A tape library has six drive bays stacked between two upright walls. This is the right-hand one. Measure depth from the front end of the rails and height from the cabinet floor.

- Bays: 191 mm clear between the walls, pitch 89.5 mm.
- Rails: six, each 274 x 34 mm, lying on the inner face. Each takes two 2.9 mm tapping screws from outside; in the lowest bay these are at depth 27, height 58.7 and depth 247, height 32.3.
- Floor and ceiling: 574 mm apart. Rivets of 3 mm stand 12 mm outside the inner face, at depths 63 and 300 below, 118 and 288 above.
- Two socket brackets on the outside: rivets at depths 180 and 198, height 16, and at depths 120 and 138, height 438.5.
- Rear panel: its inner face is at depth 316.
- Load: half of six 4.5 kg sleds.
- Office air; 1,500 a year.

The wall has to keep six rails in line and leave the bay side clear. Half of six sleds is only 13.5 kg, or 132 N, so 1.5 mm galvanised sheet is ample, and it needs no paint.

It is laser-cut and folded: one plate, 568 mm high (574 mm over its flanges) and 315.5 mm deep, which stops 0.5 mm short of the rear panel. The top and bottom flanges are 20 mm wide and turn outward. That puts the rivets 12 mm outside the face and keeps them out of the sleds' way.

Since the laser cuts all the rail holes in one flat blank, the bay pitch doesn't depend on any bend. The rail holes are 3.4 mm, so the tapping screws pass freely and bite only in the rails. Rivet holes are 3.2 mm. The plate also has twelve plain 5 mm holes.

The part in build123d (millimetres):

```python
"""Right bay wall, drawn where it stands in the cabinet: x to the right, y to the rear, z up.
The brief's depth 0 is y = 112, its height 0 is z = 35, and the inner face is x = 109.5."""

import math
from build123d import *

X, Y, Z = Vector(1, 0, 0), Vector(0, 1, 0), Vector(0, 0, 1)
CUT = Mode.SUBTRACT
SHEET = 1.5
RIVET_HOLE = 3.2
M3_CLEAR = 3.4
REAR = 428
FLOOR = 35
CEILING = 609
CEILING_TOP = CEILING + SHEET
BACK = REAR + SHEET
BAY_MID = 14
BAY_HALF = 95.5
BAY_FRONT = 112
BAY_PITCH = 89.5
BAYS = 6
RAIL_Z = 80.5
RAIL_FRONT = 112
RAIL_L = 274
BAY_BOARD_Z = 58
MODULE_X = 172
HOST_FRONT = 270
NETWORK_FRONT = 330
TONGUE_SPAN = (4, 43)
DOCK_FACE = 384
DOCK_NOTCH = (BAY_BOARD_Z + TONGUE_SPAN[0] - 1.5, BAY_BOARD_Z + TONGUE_SPAN[1] + 1.5)
DOCK_GAP = 6
HOST_DOCK_Z = 490
NETWORK_DOCK_Z = 67.5


def outline(*points):
    """A polygon; a third number rounds that corner."""
    clockwise = sum(a[0] * b[1] - a[1] * b[0] for a, b in zip(points, points[1:] + points[:1])) < 0
    with BuildSketch() as s:
        Polygon(*[p[:2] for p in points[::-1 if clockwise else 1]], align=None)
        for r in {p[2] for p in points if len(p) > 2 and p[2]}:
            fillet([v for v in s.vertices() if any(p[2:] == (r,) and math.dist(p[:2], (v.X, v.Y)) < 1e-6 for p in points)], r)
    return s.sketch


def rect(u0, u1, v0, v1, r=0):
    return outline((u0, v0, r), (u1, v0, r), (u1, v1, r), (u0, v1, r))


def discs(d, *points):
    with BuildSketch() as s:
        with Locations(*(points or [(0, 0)])):
            Circle(d / 2)
    return s.sketch


def prism(axis, start, end, sketch, mode=Mode.ADD, draft=0):
    """Extrudes a sketch along x, y or z; it is drawn in the other two axes, and narrows toward the end by the draft."""
    plane = {"x": Plane.YZ.offset(start), "y": Plane.XZ.offset(-start), "z": Plane.XY.offset(start)}[axis]
    way = {"x": X, "y": Y, "z": Z}[axis] * math.copysign(1, end - start)
    faces = [f if f.normal_at().dot(way) > 0 else -f for f in (plane * sketch).faces()]
    extrude(faces, abs(end - start), dir=way, taper=draft, mode=mode)


def fold(axis, points, start, end, t=SHEET):
    """A strip of sheet, bent at the given corners; the metal lies to the left of the line."""
    corners = [Vector(*p) for p in points]
    lefts = [Z.cross(b - a).normalized() for a, b in zip(corners, corners[1:])]
    near, far = [], []
    for k, p in enumerate(corners):
        a, b = lefts[max(k - 1, 0)], lefts[min(k, len(lefts) - 1)]
        turn, q = round(a.cross(b).Z, 6), p + (a + b) * (t / (1 + a.dot(b)))
        near.append((p.X, p.Y, 2 * t if turn > 0 else t if turn else 0))
        far.append((q.X, q.Y, t if turn > 0 else 2 * t if turn else 0))
    prism(axis, start, end, outline(*near, *far[::-1]))


def seats(way, points):
    """Places for fasteners: on the face under the head, with z pointing out of the work."""
    return [Location(Plane(origin=p, z_dir=way)) for p in points]


def each(frames, places):
    return [f * p for f in frames for p in places]


def holes(places, d, depth=6, mode=CUT):
    with Locations(*places):
        Cylinder(d / 2, depth, align=(Align.CENTER, Align.CENTER, Align.MAX), mode=mode)


SIDES = (-1, 1)
BAY = [Pos(0, 0, k * BAY_PITCH) for k in range(BAYS)]
RAILS = [b * Location(Plane((BAY_MID + s * BAY_HALF, RAIL_FRONT + RAIL_L / 2, RAIL_Z), Y, -s * X)) for s in SIDES for b in BAY]
BAY_FLOOR_RIVETS = seats(Z, [(BAY_MID + s * (BAY_HALF + 12), y, FLOOR + SHEET) for s in SIDES for y in (175, 412)])
BAY_TOP_RIVETS = seats(Z, [(BAY_MID + s * (BAY_HALF + 12), y, CEILING_TOP) for s in SIDES for y in (230, 400)])
RAIL_HOLES = seats(-Z, [(s * 110, s * 13.2, -SHEET) for s in SIDES])
RAIL_SCREWS = each(RAILS, RAIL_HOLES)
DOCK_STRIP_RIVETS = seats(X, [(BAY_MID - BAY_HALF, DOCK_FACE - 12, RAIL_Z + 44 + k * BAY_PITCH) for k in (0, 2, 4)])
MODULE_DOCKS = [Location(Plane((MODULE_X, y - DOCK_GAP, z), X, Y)) for y, z in ((NETWORK_FRONT, NETWORK_DOCK_Z), (HOST_FRONT, HOST_DOCK_Z))]
MODULE_LEVELS = [Pos(q.position - MODULE_DOCKS[0].position) for q in MODULE_DOCKS]
MODULE_DOCK_HOLES = seats(-X, [(BAY_MID + BAY_HALF, NETWORK_FRONT - DOCK_GAP - y, NETWORK_DOCK_Z - 16.5) for y in (14, 32)])
side = 1

x = BAY_MID - BAY_HALF
with BuildPart() as p:
    prism("x", x - SHEET, x, rect(BAY_FRONT, REAR - 0.5, FLOOR + 3, CEILING - 3))
    fold("y", [(x - 20, FLOOR), (x, FLOOR), (x, 60)], 160, REAR - 8)
    fold("y", [(x, 580), (x, CEILING), (x - 20, CEILING)], 215, REAR - 8)
    prism("x", x - SHEET, x, discs(5, *((415, RAIL_Z + k * BAY_PITCH + 44) for k in range(BAYS))), CUT)
    prism("x", x - SHEET, x, discs(5, *((y, RAIL_Z + k * BAY_PITCH + s * 30) for k, s in ((3, -1), (3, 1), (5, 1)) for y in (291, 377))), CUT)
    if side > 0:
        mirror(about=Plane.YZ.offset(BAY_MID), mode=Mode.REPLACE)
    else:
        for k in range(BAYS):
            prism("x", x - SHEET, x, rect(DOCK_FACE + 10, BACK + 2, *(z + k * BAY_PITCH for z in DOCK_NOTCH), 2), CUT)  # notches that only the left wall has, for the sleds' circuit boards
    holes(BAY_FLOOR_RIVETS + BAY_TOP_RIVETS + DOCK_STRIP_RIVETS + each(MODULE_LEVELS, MODULE_DOCK_HOLES), RIVET_HOLE)
    holes(RAIL_SCREWS, M3_CLEAR)

result = p.part
```
